Needed: 20,000 a year of a removable closure for the open outer side of a curved fibre duct, against falling dust and knocks.

Datum, in mm: bend axis Y, zero at mid-width; Z outward along the bisector; X square to both. Features repeat at ±X, ±Y.

- The duct's rims follow radius 78 through 90 degrees, plus 8 straight at each end. Walls are 50 apart outside and 1.5 thick at the rim, with 1 degree of draft inside.
- Rim notches run along Z: X 49 to 52, bottom Z 51.2.
- Beads inside the walls: centred on X 42, 2 long; crest at Y 22.25, Z 55.0 to 55.4. From Z, the ramp above is 30 degrees, the back below 40.
- Joiners leave the outer 7 of the walls clear outside.
- Fit and remove along Z by hand, 10 to 40 N, 100 times.
- Halogen-free, UL 94 V-1, 50 °C.

The beads are rigid, so the spring has to be in this part. The 7 mm left clear outside is too short for a 1.6 mm flange to flex 0.5 mm safely, so four tabs hang inside the walls. Each is 9 mm wide, 1.4 mm thick at the root and about 12 mm long to its window's lower edge. That gives roughly 8 N/mm, and about 18 N to fit and 25 N to remove. Strain is near 0.8% on the mean length.

I mould it in halogen-free PC-ABS V0, which is springy enough for the tabs and lets skin and catches come out as one piece.

Four lugs stand on the notch bottoms and hold the 1.6 mm skin 0.6 mm off the rims, so the arch can flex until every tab clicks. Flanges reach 3.8 mm down outside the walls and back them as the tabs pass. A 3 mm lip inside limits a squeeze. Slits free each tab from the lip.

CAD program (CadQuery, mm):

```python
"""Cover."""

from math import cos, hypot, radians, sin, sqrt, tan
import cadquery as cq

BEND = 90
BEND_R = 30  # cable side of the floor: the least radius for fibre
LEAD_IN = 8  # straight length at each end
DRAFT = 1
WIDTH = 50
DEPTH = 50
FLOOR = 2
WALL = 1.5  # at the rim; the draft thickens it toward the floor
NOTCH_X = 49  # crown to the nearer flank
NOTCH_W = 3
NOTCH_DEPTH = 9.5  # along that flank
SKIN = 1.6
FLANGE = 6  # overall depth
FLANGE_LEAD = 0.8  # chamfer of its inner edge
SHOULDER_R = 2
HEEL_R = 2  # corners of the flanges
END_LAND = 1  # breaks the outer edge of each end, and takes the gate
SIDE_PLAY = 0.2  # wall to flange
RIM_PLAY = 0.6  # rim to skin: wherever it is pressed, the arch has room to bend until the lugs land
LIP = 3  # depth under the skin
LIP_T = 1.2
LUG_T, LUG_W = 1.1, 3.1  # at the tip
LUG_PLAY = 0.7  # to the notch's outer flank; the inner one has more, so that a pull does not wedge the arch
LUG_NOSE = 0.5
RIB_DRAFT = 0.7
ROOT_R = 0.4
EDGE_R = 0.3
BEAD_X, BEAD_Z = 42, 55  # lower edge of the land
RAMP_ANGLE = 30  # both from the line of fitting
BACK_ANGLE = 40
CATCH = 0.5  # a tab's travel from seated to free; seated, it is drawn 0.2 into the bead's back and holds the lugs down
TAB_W = 9
TAB_T = 1.4  # at the root
TAB_R = 3
TAB_PLAY = 0.4  # to the wall
SLIT = 2  # between tab and lip
WINDOW_W, WINDOW_H = 5, 3
BAR = 2  # below the window
HALF = BEND / 2
UNDER_R = BEND_R - FLOOR
RIM_R = UNDER_R + DEPTH
SKIN_R = RIM_R + RIM_PLAY
TOP_R = SKIN_R + SKIN
FLANGE_R = TOP_R - FLANGE
COVER_W = WIDTH + 2 * (SIDE_PLAY + SKIN)
NOTCH_Z = sqrt(RIM_R**2 - NOTCH_X**2) - NOTCH_DEPTH
RIB_Y = WIDTH / 2 - WALL - TAB_PLAY - TAB_T  # cable side of lips and tabs, at the root
SLIT_R = SKIN_R - ROOT_R - EDGE_R - SLIT / 2  # centres of the slits' round ends
SILL_Z = BEAD_Z - CATCH / tan(radians(BACK_ANGLE))  # the window's holding edge
TAB_Z = SILL_Z - BAR
COS, SIN = cos(radians(HALF)), sin(radians(HALF))
END = cq.Plane(
    origin=(LEAD_IN * COS, 0, -LEAD_IN * SIN), xDir=(0, 1, 0), normal=(COS, 0, -SIN)
)  # an end face: x across the duct, y along the radius


def end_point(radius):
    """Where that radius meets the end face, as (x, z)."""
    point = END.toWorldCoords((0, radius))
    return point.x, point.z


COVER_L = 2 * end_point(TOP_R)[0] - END_LAND


def bend_line(radius):
    """Lead-in, arc and lead-in at that radius."""
    x, z = end_point(radius)
    return (
        cq.Workplane("XZ")
        .moveTo(x, z)
        .lineTo(radius * SIN, radius * COS)
        .threePointArc((0, radius), (-radius * SIN, radius * COS))
        .lineTo(-x, z)
    )


def carry(points, fillets):
    """A section on the end face, carried round the bend; fillets are (radius, indices of points)."""
    face = cq.Face.makeFromWires(cq.Wire.makePolygon([cq.Vector(*p) for p in points], close=True))
    for radius, indices in fillets:
        corners = [cq.Vector(*points[i]) for i in indices]
        vertices = [v for v in face.Vertices() if any((v.Center() - c).Length < 1e-3 for c in corners)]
        face = face.fillet2D(radius, vertices)
    return cq.Workplane(obj=face.moved(END.location)).sweep(bend_line(SKIN_R), transition="transformed")


def rib(thickness, depth):
    """A drafted rib under the skin, inside one wall, carried round the bend."""
    inner, outer = RIB_Y, RIB_Y + thickness
    inset = depth * tan(radians(RIB_DRAFT))
    root = SKIN_R + SKIN / 4  # its root lies in the skin
    points = [
        (inner - thickness / 2, SKIN_R),
        (inner, SKIN_R),
        (inner + inset, SKIN_R - depth),
        (outer - inset, SKIN_R - depth),
        (outer, SKIN_R),
        (outer + thickness / 2, SKIN_R),
        (outer + thickness / 2, root),
        (inner - thickness / 2, root),
    ]
    return carry(points, [(ROOT_R, (1, 4)), (EDGE_R, (2, 3))])


def lip():
    """The lip that backs one wall against a squeeze, with its two spring tabs."""
    centres = [
        (side * x, sqrt(SLIT_R**2 - x**2) - DEPTH / 2)
        for x in (BEAD_X - (TAB_W + SLIT) / 2, BEAD_X + (TAB_W + SLIT) / 2)
        for side in (1, -1)
    ]
    slits = cq.Workplane("XZ").pushPoints(centres).slot2D(DEPTH + SLIT, SLIT, 90).extrude(-WIDTH)

    # Tabs with their windows
    window = (
        cq.Workplane("XZ", origin=(BEAD_X, 0, SILL_Z + WINDOW_H / 2))
        .rect(WINDOW_W, WINDOW_H)
        .extrude(-WIDTH)
        .edges("|Y")
        .fillet(ROOT_R)
    )
    outline = (
        cq.Workplane("XZ", origin=(BEAD_X, 0, TAB_Z + DEPTH / 2))
        .rect(TAB_W + SLIT, DEPTH)
        .extrude(-WIDTH)
        .cut(slits)
        .edges("|Y and <Z")
        .fillet(TAB_R)
        .cut(window)
        .mirror("YZ", union=True)
    )
    tabs = rib(TAB_T, SKIN_R - hypot(BEAD_X - TAB_W / 2, TAB_Z)).intersect(outline)

    # Their noses meet the rims first, and centre the cover
    noses = (
        cq.Workplane("YZ", origin=(-COVER_L / 2, RIB_Y + TAB_T / 2, TAB_Z))
        .polyline([(0, 0), (TAB_T, 0), (TAB_T, TAB_T / tan(radians(RAMP_ANGLE)))])
        .close()
        .extrude(COVER_L)
    )

    # The lip runs out before the ends, and a slit frees each side of a tab
    above = cq.Workplane(origin=(0, 0, TAB_Z)).box(
        2 * COVER_L, 2 * COVER_W, DEPTH, centered=(True, True, False)
    )
    return tabs.cut(noses).union(rib(LIP_T, LIP).intersect(above)).cut(slits)


def lug():
    """A blade from lip to flange, which stands on the bottom of a notch."""
    x = NOTCH_X + NOTCH_W - LUG_PLAY  # outer edge of the tip
    rise = LUG_NOSE / tan(radians(RAMP_ANGLE))  # along the drafted side
    run = LUG_NOSE + rise * sin(radians(RIB_DRAFT))
    height = rise * cos(radians(RIB_DRAFT))
    nose = (
        cq.Workplane("XZ", origin=(x - LUG_NOSE, 0, NOTCH_Z))
        .polyline([(0, 0), (2 * run, 0), (2 * run, 2 * height)])
        .close()
        .extrude(-COVER_W)
    )
    under_skin = cq.Workplane("XZ").circle(SKIN_R + SKIN / 4).extrude(-COVER_W)  # its root lies in the skin
    return (
        cq.Workplane(origin=(x - LUG_T, RIB_Y + LIP_T / 2, NOTCH_Z))
        .rect(LUG_T, LUG_W, centered=False)
        .extrude(NOTCH_DEPTH + SKIN, taper=-RIB_DRAFT)
        .intersect(under_skin)
        .cut(nose)
    )


# Skin and flanges, carried round the bend
outer = COVER_W / 2
inner = outer - SKIN
shoulder = outer - FLANGE * tan(radians(DRAFT))
corner = inner - (FLANGE - SKIN) * tan(radians(DRAFT))
lead_y = inner - FLANGE_LEAD * sin(radians(DRAFT))
lead_r = FLANGE_R + FLANGE_LEAD * cos(radians(DRAFT))
section = [
    (outer, FLANGE_R),
    (shoulder, TOP_R),
    (-shoulder, TOP_R),
    (-outer, FLANGE_R),
    (-inner - FLANGE_LEAD, FLANGE_R),
    (-lead_y, lead_r),
    (-corner, SKIN_R),
    (corner, SKIN_R),
    (lead_y, lead_r),
    (inner + FLANGE_LEAD, FLANGE_R),
]
cover = (
    carry(section, [(ROOT_R, (6, 7)), (SHOULDER_R, (1, 2))])
    .edges("<Z")
    .fillet(HEEL_R)
    .intersect(cq.Workplane().box(COVER_L, 2 * COVER_W, 3 * TOP_R))  # end lands
)

# A lip for each wall, a lug for each notch
back_lip = lip()
lugs = lug().mirror("XZ", union=True).mirror("YZ", union=True)
cover = cover.union(back_lip).union(back_lip.mirror("XZ")).union(lugs)

result = cover
```
